One of three turning scrolls round a stack of paper cups. Together they hold the stack and drop one cup per turn. Heights are from the base plate, in mm.

- Cups: rim 72 across and 2.5 high, wall below the rim 67 across, nested at a 7 pitch. The stack weighs up to 0.24 kg.
- Pivot: a shoulder screw, 8 diameter and 25 long, 60.75 from the stack's axis.
- Drive: a ring gear round the stack, 63 teeth, module 1.5, 20°, from height 0 to 8. The motor turns one scroll, which drives the ring, and the ring turns the other two, of which this is one. All three turn anticlockwise, seen from above.
- A Hall sensor, 20 from the pivot with its face at height 7, must see one of the two scrolls pass once a turn.
- Torque: 1 N m running, 2 N m if a cup jams.
- Dry, near food. 400 a year.

Gear, shelf and wedge in one piece would need a costly mould, so at 400 a year I print it in PA12.

Eighteen teeth suit the 60.75 mm centres. Above them, a core of 24 mm radius passes the rims with 0.75 mm to spare. A shelf of 27 mm radius reaches 2.25 mm under the rim and just misses the cup's wall.

The shelf spans 250° and carries the lowest rim at height 12 over about 221° of the turn, as the wedge's tail still holds the stack above its first 29°. At its gap a wedge enters between the lowest two rims. Its top, at 17.8, takes the stack, while its lower face slopes from 16 to 9 and pushes the lowest cup off.

The 8.3 mm bore and 24.6 mm height let it turn freely on the pivot. A pocket below holds, in one of the two scrolls, a 6 × 3 mm magnet, 1.5 mm above the sensor.

At 1 N m the tooth root sees about 20 MPa. A jam doubles that, close to PA12's strength, so the motor must be cut off quickly.

CAD program (CadQuery, mm):

```python
"""Idler scroll."""

import math
import cadquery as cq

MODULE = 1.5
PINION_TEETH = 18
GEAR_W = 8
BACKLASH = 0.2
SCROLL_CORE, SCROLL_SHELF, SCROLL_H, SHELF_H, SCROLL_MAGNET = 24, 27, 24.6, 12, 20
WEDGE_TOP, SCROLL_REST = 17.8, 240  # the scrolls stop with the stack on their wedges
WEDGE = [(27, 16.4), (7, 16), (-13, 9), (-15, 9), (-15, 16), (-27, 16), (-27, WEDGE_TOP), (27, WEDGE_TOP)]  # seen from the cup


def polar(r, angle):
    return r * math.cos(math.radians(angle)), r * math.sin(math.radians(angle))


def fan_of(start, end):
    return [(0, 0), *[polar(60, start + (end - start) * k / 4) for k in range(5)]]


def gear(teeth, phase=0):
    """Involute teeth of 20 degrees; one tooth points along phase."""
    pitch = MODULE * teeth / 2
    base, tip, root = pitch * math.cos(math.radians(20)), pitch + MODULE, pitch - 1.25 * MODULE
    involute = lambda r: math.degrees(math.tan(a := math.acos(base / r)) - a)
    half = lambda r: 90 / teeth - math.degrees(BACKLASH / 2 / pitch) + involute(pitch) - involute(r)
    low = max(base, root)
    middle = (low + tip) / 2
    sketch = cq.Workplane("XY").moveTo(*polar(root, phase - 360 / teeth + half(low)))
    for k in range(teeth):
        mid = phase + k * 360 / teeth
        sketch = (
            sketch.lineTo(*polar(root, mid - half(low)))
            .lineTo(*polar(low, mid - half(low)))
            .threePointArc(polar(middle, mid - half(middle)), polar(tip, mid - half(tip)))
            .lineTo(*polar(tip, mid + half(tip)))
            .threePointArc(polar(middle, mid + half(middle)), polar(low, mid + half(low)))
            .lineTo(*polar(root, mid + half(low)))
        )
    return sketch.close()


def scroll():
    """In one turn the stack steps down onto the shelf; then, over the shelf's gap, the wedge takes it again and pushes its lowest cup off."""
    pinion = gear(PINION_TEETH, phase=180 / PINION_TEETH).extrude(GEAR_W)
    hub = cq.Workplane("XY").circle(11).extrude(SHELF_H)
    under = cq.Workplane("XY", origin=(0, 0, GEAR_W + 0.5))
    core = under.circle(SCROLL_CORE).extrude(SCROLL_H - GEAR_W - 0.5)
    fan = under.polyline(fan_of(SCROLL_REST + 55, SCROLL_REST + 305)).close().extrude(SHELF_H - GEAR_W - 0.5)
    shelf = under.circle(SCROLL_SHELF).extrude(SHELF_H - GEAR_W - 0.5).intersect(fan)
    wedge = (
        cq.Workplane("YZ", origin=(3, 0, 0))
        .polyline(WEDGE)
        .close()
        .extrude(SCROLL_SHELF)
        .intersect(cq.Workplane("XY").circle(SCROLL_SHELF).extrude(SCROLL_H))
        .rotate((0, 0, 0), (0, 0, 1), SCROLL_REST)
    )
    return pinion.union(hub).union(core).union(shelf).union(wedge)


bore = cq.Workplane("XY").circle(8.3 / 2).extrude(SCROLL_H)
magnet = cq.Workplane("XY", origin=(0, SCROLL_MAGNET, GEAR_W + 0.5)).circle(6 / 2).extrude(3)

result = scroll().cut(bore).cut(magnet)
```
